Everything in this racing quadcopter frame is tied together by the part you are to design. It locates four arms from above and carries the electronics. Datum: frame centre, x forward, z = 0 on the arms' top faces.

- Arms: 5 mm thick, pointing 52.3 degrees off x through (±27.5, ±14). Roots are 11.8 mm wide there, narrow inward by 8 degrees a side, and meet in pairs at y = 0. A bottom plate closes them from below.
- M3 root screws come up at (±16.7, 0) and must be held by this part. Their tips reach z = 3.
- Standoffs, 6 mm across, stand at (±27.5, ±14) with their feet at z = 3. M3 screws pass up into them.
- A soft camera pod surrounds the front pair, with its feet at z = 2.
- Boards: M3 on squares of 20, 25.5 and 30.5 mm, screwed from below.
- Receiver: 27 x 14 mm, under the boards.
- A strap, 20 mm wide and up to 2.5 mm thick, passes below at x = 0, under the board screws' heads, which are 1.65 mm high.

Each arm brings 15 N, 75.3 mm beyond its standoff. Quantity: 1,500 yearly. Keep it light.

Threads, arm seats and a thin light deck in one piece call for metal. It is milled from aluminium 7075-T6 from both sides and anodised.

Lips 1.8 mm deep form a tapered seat round each pair of roots, with 0.1 mm of play, so the arms cannot swing. The plate is mostly 2 mm thick over the arms and rises to 3 mm at the deck and under each standoff. That gives the root screws 3 mm of thread.

The three board squares share their diagonals, so four spurs carry all twelve tapped holes. Flats below leave 3.5 mm of thread. Only 0.5 mm stands between neighbouring threads of the two larger squares, which is the price of offering both.

The receiver pocket is 27.5 x 14.5 mm and 2.5 mm deep, with small corner radii for a square-edged board. A channel across the underside raises the strap gap to 4.5 mm, which leaves 2.8 mm under the screw heads of the 20 mm square. Windows over the roots and in the pocket floor save mass.

The part in CadQuery (millimetres):

```python
"""Mid plate."""

from math import atan2, cos, degrees, radians, sin, sqrt, tan
import cadquery as cq

WHEELBASE = 208
MOTOR_XY = WHEELBASE / 2 / sqrt(2)  # a true X
POST_X, POST_Y = 27.5, 14
ARM_ANGLE = degrees(atan2(MOTOR_XY - POST_Y, MOTOR_XY - POST_X))  # each arm points from its standoff to its motor
ROOT_X = POST_X - POST_Y / tan(radians(ARM_ANGLE))  # two arms' centre lines cross here, on the root screw
QUARTERS = [(1, 1), (1, -1), (-1, -1), (-1, 1)]  # front left, front right, rear right, rear left
POSTS = [(sx * POST_X, sy * POST_Y) for sx, sy in QUARTERS]
ROOTS = [(ROOT_X, 0), (-ROOT_X, 0)]
STACK_SQUARES = (20, 25.5, 30.5)  # flight controller and speed controller patterns, M3
STACK_HOLES = [(sx * side / 2, sy * side / 2) for sx, sy in QUARTERS for side in STACK_SQUARES]
M3 = 3
M3_CLEAR = 3.2
ARM = 5
EDGE = 0.4  # chamfer round the top of the lobes
SHOULDER_X = 3
SHOULDER_HALF = 6.3
ROOT_TAPER = 8  # a side; the root lies in a seat of the same taper, and draws out along the arm
ROOT_PLAY = 0.1  # between each flank of a root and the seat
ROOT_HEEL_R = 1
LIP, LOBE, DECK = 1.8, 2, 3  # lips below, lobes and stack deck above
WAIST_Y, FLANK_Y, END_X, NOTCH_X = 15, 20.3, 34.6, 27
LOBE_EDGE = [(24.7, FLANK_Y, 2), (27.8, 21.6, 1.5), (END_X, 16.3, 1.5)]
LOBE_END = (END_X, 12.9, 2)
END_NOTCH = (NOTCH_X, 0, 2.5)
MID_QUARTER = [END_NOTCH, LOBE_END, *LOBE_EDGE[::-1], (12.7, FLANK_Y, 2.5), (7.7, WAIST_Y, 2)]
ROOT_BOSS_R, SPUR_R, SPUR_ROOT_R = 4.5, 3, 2.5
SPUR_BACK, SPUR_FRONT = 4.2, 4.8  # the flanks of the diagonal spur that carries the stack holes, measured along y
SPUR_TIP = 34.8  # x + y at its end
CUTTER_R = 1.2  # inside corners of pockets and windows
WINDOW_Y, WINDOW_X, WINDOW_BEND = 15.6, 22.8, (23.2, 11.5, 4)
WINDOW_OUTER_Y, WINDOW_INNER_Y = 8.8, 2.9
RECESS_OUTER, RECESS_X, RECESS_Y, RECESS_DEPTH = (28.3, 6), 25.4, 2, 1
KIDNEY = [(8.3, 3.2, 2), (11.8, 6.7, 1.5), (14.5, 4.3, CUTTER_R), (10.6, 0, 4.5)]
RECEIVER_X, RECEIVER_Y, BAY_PLAY = 14, 27, 0.25  # the compartment takes a square-cornered receiver of 27 x 14
BAY_X, BAY_Y, BAY_R, BAY_DEPTH = RECEIVER_X + 2 * BAY_PLAY, RECEIVER_Y + 2 * BAY_PLAY, 0.8, 2.5
BAY_WINDOW_Y, RIB, RING_D, RING_HOLE = 25.4, 2.7, 9, 6
STRAP_WAY, STRAP_GAP = 22, 4.5  # for a 20 mm battery strap, between bottom and mid plate; flanks at 45 degrees
STRAP_DEPTH = STRAP_GAP - (ARM - LIP)
LIP_END_Y = 8.3
SEAT_R = 1.6
HEAD_SEAT = 7.5  # a flat under each row of stack holes, level with the strap way
POST_D = 6


def outlines(loops, z=0):
    """Closed outlines of straight lines at height z, each corner rounded to its own radius."""
    work = cq.Workplane("XY", origin=(0, 0, z))
    for corners in loops:
        points = [cq.Vector(c[0], c[1]) for c in corners]
        for i, point in enumerate(points):
            radius = corners[i][2] if len(corners[i]) > 2 else 0
            start = end = point
            if radius:
                back = (points[i - 1] - point).normalized()
                ahead = (points[(i + 1) % len(points)] - point).normalized()
                half = back.getAngle(ahead) / 2
                start = point + back * (radius / tan(half))
                end = point + ahead * (radius / tan(half))
                middle = point + (back + ahead).normalized() * (radius / sin(half) - radius)
            work = work.lineTo(start.x, start.y) if i else work.moveTo(start.x, start.y)
            if radius:
                work = work.threePointArc((middle.x, middle.y), (end.x, end.y))
        work = work.close()
    return work


def flipped(corners, sx, sy):
    """The corners mirrored into another quarter, still in the same sense."""
    return [(sx * x, sy * y, *r) for x, y, *r in corners][::sx * sy]


def both_sides(left):
    return [*left, *flipped([c for c in left if c[1]], 1, -1)]


def both_ends(front):
    return [*front, *flipped(front, -1, 1)]


def arm_to_frame(along, across):
    """A point of the front left arm, in the frame's plan."""
    a = radians(ARM_ANGLE)
    return POST_X + along * cos(a) - across * sin(a), POST_Y + along * sin(a) + across * cos(a)


def root_half(along):
    return SHOULDER_HALF + (along - SHOULDER_X) * tan(radians(ROOT_TAPER))


def root_corner(side, y, play=0):
    """Where a flank of the root, moved out by play, crosses the frame's line y; in the arm's coordinates."""
    a = radians(ARM_ANGLE)
    along = (y - POST_Y - side * (root_half(0) + play) * cos(a)) / (sin(a) + side * tan(radians(ROOT_TAPER)) * cos(a))
    return along, side * (root_half(along) + play)


def stack_slots(width):
    """A slot along each diagonal row of stack holes."""
    near, far = STACK_SQUARES[0] / sqrt(2), STACK_SQUARES[-1] / sqrt(2)
    return (
        cq.Workplane("XY", origin=(0, 0, -LIP))
        .polarArray((near + far) / 2, 45, 360, 4)
        .slot2D(far - near + width, width)
        .extrude(STRAP_DEPTH)
    )


def deck_edge(y):
    """The point at y on the deck's front edge, which lies square to the arm and touches the root boss."""
    a = radians(ARM_ANGLE)
    return ROOT_X + (ROOT_BOSS_R - y * sin(a)) / cos(a), y


def deck_nook():
    """The inside corner between that edge and the spur."""
    y = (deck_edge(0)[0] - SPUR_FRONT) / (1 + tan(radians(ARM_ANGLE)))
    return *deck_edge(y), CUTTER_R


def stack_deck():
    """What stays at full height: the stack deck, and a seat for each standoff."""
    spur = [((SPUR_TIP + SPUR_FRONT) / 2, (SPUR_TIP - SPUR_FRONT) / 2, SPUR_R), ((SPUR_TIP - SPUR_BACK) / 2, (SPUR_TIP + SPUR_BACK) / 2, SPUR_R)]
    quarter = [(*deck_edge(0), ROOT_BOSS_R), deck_nook(), *spur, (WAIST_Y - SPUR_BACK, WAIST_Y, SPUR_ROOT_R)]
    seats = cq.Workplane("XY").pushPoints(POSTS).circle(POST_D / 2).extrude(DECK)
    return outlines([both_sides(both_ends(quarter))]).extrude(DECK).union(seats)


def over_roots(inner):
    """An opening over each arm root; inner: its corners toward the middle line."""
    corners = [deck_nook(), *inner, WINDOW_BEND, (WINDOW_X, WINDOW_Y, CUTTER_R), (WINDOW_Y + SPUR_FRONT, WINDOW_Y, CUTTER_R)]
    return [flipped(corners, sx, sy) for sx, sy in QUARTERS]


def root_recesses():
    """Sunk into the top of the lobes."""
    openings = over_roots([(*deck_edge(RECESS_Y), CUTTER_R), (RECESS_X, RECESS_Y, CUTTER_R), (*RECESS_OUTER, CUTTER_R)])
    return outlines(openings, LOBE - RECESS_DEPTH).extrude(RECESS_DEPTH)


def root_windows():
    """Through the floors of the recesses."""
    along = (WINDOW_OUTER_Y - WINDOW_BEND[1]) / (RECESS_OUTER[1] - WINDOW_BEND[1])
    outer = WINDOW_BEND[0] + along * (RECESS_OUTER[0] - WINDOW_BEND[0]), WINDOW_OUTER_Y, CUTTER_R
    openings = over_roots([(*deck_edge(WINDOW_INNER_Y), CUTTER_R), outer])
    return outlines(openings, -DECK).extrude(DECK + LOBE - RECESS_DEPTH)


def receiver_bay():
    return (
        cq.Workplane("XY", origin=(0, 0, DECK))
        .rect(BAY_X, BAY_Y)
        .extrude(-BAY_DEPTH)
        .edges("|Z")
        .fillet(BAY_R)
    )


def kidneys():
    return outlines([flipped(both_sides(KIDNEY), sx, 1) for sx in (1, -1)], DECK).extrude(-BAY_DEPTH)


def bay_windows():
    return (
        cq.Workplane("XY")
        .box(RECEIVER_X, BAY_WINDOW_Y, 2 * DECK)
        .cut(cq.Workplane("XY").box(BAY_X, RIB, 2 * DECK))
        .cut(cq.Workplane("XY").box(RIB, BAY_Y, 2 * DECK))
        .cut(cq.Workplane("XY").cylinder(2 * DECK, RING_D / 2))
        .edges("|Z")
        .fillet(CUTTER_R)
    )


def arm_seats():
    """One V-shaped seat for each pair of roots, open at the lobes' ends."""
    heel, toe = (arm_to_frame(*root_corner(side, 0, ROOT_PLAY)) for side in (-1, 1))
    lip_end, mouth = arm_to_frame(*root_corner(-1, LIP_END_Y, ROOT_PLAY)), arm_to_frame(*root_corner(1, 2 * WAIST_Y, ROOT_PLAY))
    beyond = END_X + 2 * POST_D
    left = [(heel[0], 0, ROOT_HEEL_R), (*lip_end, ROOT_HEEL_R), (beyond, LIP_END_Y), (beyond, mouth[1]), mouth, (toe[0], 0, SEAT_R)]
    return outlines([flipped(both_sides(left), sx, 1) for sx in (1, -1)]).extrude(-LIP)


def strap_way():
    top = STRAP_WAY / 2 - STRAP_DEPTH
    return (
        cq.Workplane("XZ", origin=(0, 2 * FLANK_Y, -LIP))
        .polyline([(-STRAP_WAY / 2, 0), (STRAP_WAY / 2, 0), (top, STRAP_DEPTH), (-top, STRAP_DEPTH)])
        .close()
        .extrude(4 * FLANK_Y)
    )


plate = (
    outlines([both_sides(both_ends(MID_QUARTER))], -LIP)
    .extrude(LIP + LOBE)
    .faces(">Z")
    .edges()
    .chamfer(EDGE)
    .union(stack_deck())
    .cut(arm_seats())
    .cut(strap_way())
    .cut(stack_slots(HEAD_SEAT))
    .cut(root_recesses())
    .cut(receiver_bay())
    .cut(kidneys())
    .cut(root_windows())
    .cut(bay_windows())
)

result = (
    plate.copyWorkplane(cq.Workplane("XY", origin=(0, 0, DECK)))
    .pushPoints([(0, 0)])
    .hole(RING_HOLE)
    .pushPoints(POSTS)
    .hole(M3_CLEAR)
    .pushPoints(ROOTS + STACK_HOLES)  # tapped M3
    .hole(M3)
)
```
